In a crusher, a rocking strut pushes into a grooved steel pad 864 mm long and 90 mm high. One of these parts goes at each end of the pad. It holds the pad in its slot and stops the strut from wandering sideways. Measured from the pad's end, the strut's end face is 52 mm in. Two 13.5 mm holes for M12 bolts pass through the pad 21 mm in, 62 mm apart and centred on its height. The strut's end is 40 mm thick, and its axis lies 8 mm above the pad's face. Normal side forces are small. If the strut breaks, the falling jaw may land on these parts, which may then be scrapped. The total is 160 a year.

Two jobs at right angles call for an angle section: one leg lies on the pad under the bolts, and the other stands beside the strut. Standard 50 × 50 × 6 mm angle in S235 does this with a saw cut and two drilled holes. That suits a part that may be thrown away after a breakage.

The flat leg covers the last 50 mm of the pad, flush with its end. The standing leg's face is then 2 mm from the strut's end, close enough to guide it without rubbing all the time. It rises 50 mm from the pad's face, or 42 mm past the strut's axis, and its 88 mm length spans the strut's 40 mm thickness.

That length also keeps the part inside the pad's 90 mm height. The two 13.5 mm holes are 62 mm apart and 29 mm from the corner, in line with the pad's own.

The model, in CadQuery:

```python
"""Pad keeper. Angle steel: one leg clamps the pad, the other keeps the toggle from wandering sideways."""

import cadquery as cq

PAD_HALF = 432
KEEPER, KEEPER_WALL, KEEPER_LENGTH, KEEPER_HOLE_X, KEEPER_PITCH = 50, 6, 88, 411, 62
KEEPER_X = PAD_HALF - KEEPER
PAD_BOLT_D = 12
CLEAR = {12: 13.5, 16: 17.5, 20: 22, 24: 26}
SIDES = (1, -1)
KEEPER_HOLES = [(a * KEEPER_HOLE_X, b * KEEPER_PITCH / 2) for a in SIDES for b in SIDES]
KEEPER_BOLTS = [(x - KEEPER_X, y) for x, y in KEEPER_HOLES if x > 0]

keeper = (
    cq.Workplane("XZ")
    .polyline([
        (0, 0),
        (KEEPER, 0),
        (KEEPER, KEEPER_WALL),
        (KEEPER_WALL, KEEPER_WALL),
        (KEEPER_WALL, KEEPER),
        (0, KEEPER),
    ])
    .close()
    .extrude(KEEPER_LENGTH / 2, both=True)
    .copyWorkplane(cq.Workplane("XY", origin=(0, 0, KEEPER_WALL)))
    .pushPoints(KEEPER_BOLTS)
    .hole(CLEAR[PAD_BOLT_D])
)

result = keeper
```
